A depth camera must look past the tool of a robot arm. Its carrier is clamped between the arm's tool face and a tool changer. Ten a year.

Datum: centre of the tool face; x toward its locating pin.
- Tool face ISO 9409-1-50-4-M6: four M6 screws on a 50 mm circle at 45° to the axes, a 6 mm pin at (25, 0), a 31.5 mm recess 6.2 deep.
- The changer is 66 mm across. Its 31.5 mm spigot, 8 mm long, passes through your part and must still centre in the recess.
- The camera, 0.19 kg, sits on the arm's side at (-46, 94), turned -32°, and looks through toward the tool. Its lens is 18 mm; two M4 threads lie 32 mm each side of it.
- A post that holds hose and cable needs an M4 screw at (54, 52).

Jolts of 5 g; outdoors.

The plate lies in the joint that centres the tool, so it must be flat and thin. At 3 mm it leaves 5 mm of the changer's spigot in the recess. The middle hole is 31.8 mm, so the spigot centres on the arm and not on the plate. Screws and pin pass through 6.6 mm holes for the same reason.

Aluminium 5052-H32, laser cut and tumbled, keeps weight off the wrist. Round the changer the outline covers the whole 66 mm face. From there it runs out as one broad tongue to the camera, with a corner for the hose post.

The camera hangs 72 mm beyond the changer's edge. A jolt of 5 g gives 9.3 N there, or 0.67 N m. Over some 70 mm of width that is about 6 MPa, against some 160 MPa at yield, so the plate springs back. While the jolt lasts, the camera dips by 0.1 mm and tilts by 0.13°, which shifts the picture by about 1 mm at half a metre.

The lens looks through a 24 mm hole, 3 mm clear all round. Powder coat protects the plate outdoors, but not in the joint: there it would creep under the M6 screws, loosen them and tilt the tool. Both faces are masked over a 70 mm circle round the middle hole, and stay bare; 5052 stands the weather without a coat.

The part in FreeCAD (millimetres):

```python
"""Camera plate."""

import math
import FreeCAD as App
import Part
from FreeCAD import Vector

CLEAR = {2.5: 2.9, 3: 3.4, 4: 4.5, 5: 5.5, 6: 6.6, 8: 9}
FLANGE = dict(pcd=50, recess=31.5)  # ISO 9409-1-50-4-M6
CAMERA_PLATE = dict(thick=3, post=(54, 52), camera=(-46, 94), turned=-32, screws=32)
Z = Vector(0, 0, 1)


def sin(degrees):
    return math.sin(math.radians(degrees))


def cos(degrees):
    return math.cos(math.radians(degrees))


def ring(r, angles):
    """Places on a bolt circle: at the angles listed."""
    return [(r * cos(a), r * sin(a)) for a in angles]


def pair(half, middle=0):
    return middle - half, middle + half


def slab(points, z, thick):
    """A slab through (u, v) or (u, v, size): the size rounds the corner."""
    corners = [Vector(p[0], p[1], z) for p in points]
    solid = Part.Face(Part.makePolygon(corners + corners[:1])).extrude(Z * thick)
    for u, v, size in (p for p in points if len(p) > 2):
        middle = Vector(u, v, z + thick / 2)
        corner = [e for e in solid.Edges if e.CenterOfMass.distanceToPoint(middle) < 0.001]
        solid = solid.makeFillet(size, corner)
    return solid


def bore(d, z0, z1, at=(0, 0)):
    return Part.makeCylinder(d / 2, z1 - z0, Vector(at[0], at[1], z0))


def camera_frame():
    return App.Placement(Vector(*CAMERA_PLATE["camera"], 0), App.Rotation(Z, CAMERA_PLATE["turned"]))


c = CAMERA_PLATE
thick = c["thick"]
plate = slab([(-36, -36, 25), (36, -36, 25), (68, 60, 8), (4, 88, 8), (-76, 138, 8), (-98, 102, 8), (-36, 55, 15)], 0, thick)
cuts = [
    bore(FLANGE["recess"] + 0.3, 0, thick),
    bore(CLEAR[4], 0, thick, c["post"]),
    bore(24, 0, thick, c["camera"]),
]
cuts += [bore(CLEAR[6], 0, thick, p) for p in ring(FLANGE["pcd"] / 2, (0, 45, 135, 225, 315))]
for x in pair(c["screws"]):
    p = camera_frame().multVec(Vector(x, 0, 0))
    cuts.append(bore(CLEAR[4], 0, thick, (p.x, p.y)))

result = plate.cut(cuts)
Part.show(result)
```
